A wide flower conveyor slides its belt over a thin sheet bed. Three cross bars carry the bed; ribs must support it lengthwise between them and out to both ends.

- Cross bars: 12.7 mm thick, 33 mm deep, tops level with the bed's underside, 321.3 mm clear between facing sides
- Beyond each outer bar the bed runs on for 324.6 mm with nothing else under its middle; a roller turns 1 mm past its end
- Two rows of ribs, 120 mm either side of the middle
- The returning belt leaves at least 35 mm free below the bed
- Load: two 4 kg bundles at the bed's free end, shared by two ribs, 39 N each
- Wet, with leaves and plant sap
- One piece for all places; 160 a year

The hard case is the overhang, where the rib is a cantilever from a single bar. A 5 x 25 mm flat standing on edge carries 39 N at 321 mm, which is 12.6 N m and 24 MPa, and its tip sinks 0.35 mm. Laid flat, the same bar would sink 25 times as far, almost 9 mm, and the belt would run over a step.

The length is the gap between bars, 321.3 mm. The same piece leaves only 3.3 mm of the overhanging bed uncovered, so one length serves every place. The 25 mm depth stays inside the 35 mm that the returning belt leaves, and within the 33 mm face of the cross bar to which it is welded.

Stainless 304 flat bar is bought to section. A saw cut at each end is all the work; there are no holes.

The model, in FreeCAD:

```python
"""Bed rib."""

import FreeCAD as App
import Part
from FreeCAD import Vector

CROSS_BARS = (366, 700, 1034)
CROSS_BAR = (12.7, 54, 33)
BED_RIB = (5, 25)
BED_RIB_LENGTH = CROSS_BARS[1] - CROSS_BARS[0] - CROSS_BAR[0]

rib = Part.makeBox(BED_RIB_LENGTH, BED_RIB[0], BED_RIB[1], Vector(0, -BED_RIB[0] / 2, -BED_RIB[1]))

result = rib
Part.show(result)
```
